In three pivots of a fast picking robot, 450 pieces a year, a forearm's eye, 36 mm wide with a 20 mm bore, swings between two cheeks, and this part joins it to its bearings, with a 5 mm spacer between the eye and each of them. Measured from the middle plane, a 20 x 37 x 9 bearing sits from 23 to 32 on one side, inside a fixed cover ring with a 33 mm bore; on the other side a 20 x 32 x 7 bearing sits from 23 to 30, then a 5 mm spacer and an M20 x 1 slotted nut 6 wide. The nut must clamp all inner rings, spacers and the eye with 5.6 kN, everything must slide on by hand, and the pivot carries about 300 N while it is thrown about at 5 g.

With only 300 N to carry, the clamp force is the real load. A 14.5 mm bore through the 76 mm length takes out about 100 g that would otherwise be accelerated, and leaves some 110 mm² under the thread: 5.6 kN gives 50 MPa. Free-cutting 303 stainless is strong enough, does not rust, and turns well from bar.

The journal is ground to 19.99, so bearings and eye slide on without play that matters, and the nut's clamping holds them.

One end has a head instead of a second nut. It is 22 across and 1.5 thick, bears only on the inner ring, and stays clear of the cover ring. Its shear stress is about 60 MPa. The thread starts 2.5 mm before the nut's seat, so the nut always closes the stack, and ends 1.5 beyond the nut's outer face. A mandrel in the bore holds the axle during tightening.

The part in build123d (millimetres):

```python
"""Hollow axle. A mandrel in its bore holds it while the nut is tightened."""

from build123d import *

LEAD = 0.5
BEARING, FLOAT_BEARING = (20, 37, 9), (20, 32, 7)  # 61904 and 61804
CHEEK_IN = 21
SHOULDER_T = 2
BEARING_IN = CHEEK_IN + SHOULDER_T
BEARING_OUT, FLOAT_OUT = BEARING_IN + BEARING[2], BEARING_IN + FLOAT_BEARING[2]
AXLE_D, AXLE_BORE, AXLE_HEAD_D, AXLE_HEAD = BEARING[0] - 0.01, 14.5, 22, 1.5  # ground to g5: the whole stack slides on
SPACER_W = 5
NUT_W = 6
NUT_SEAT = FLOAT_OUT + SPACER_W
AXLE_THREAD_START, AXLE_END = NUT_SEAT - 2.5, NUT_SEAT + NUT_W + 1.5  # M20 x 1


def half_section(points, plane=Plane.XZ):
    with BuildSketch(plane) as section:
        Polygon(*points, align=None)
    return section.sketch


def axle_middle(stock=0):
    """Half profile (r, z): thread, journal and head. stock: a side, before grinding."""
    r, head, top = AXLE_D / 2, AXLE_HEAD_D / 2, BEARING_OUT + AXLE_HEAD
    journal = [(r, 1 - AXLE_THREAD_START), (r + stock, 1 - AXLE_THREAD_START + stock)] if stock else []
    return [(r - 0.8, -AXLE_END), (r, 0.8 - AXLE_END), *journal, (r + stock, BEARING_OUT), (head, BEARING_OUT), (head, top - 0.3), (head - 0.3, top)]


bore, top = AXLE_BORE / 2, BEARING_OUT + AXLE_HEAD
with BuildPart() as axle:
    revolve(half_section([*axle_middle(), (bore + LEAD, top), (bore, top - LEAD), (bore, LEAD - AXLE_END), (bore + LEAD, -AXLE_END)]))

result = axle.part
```
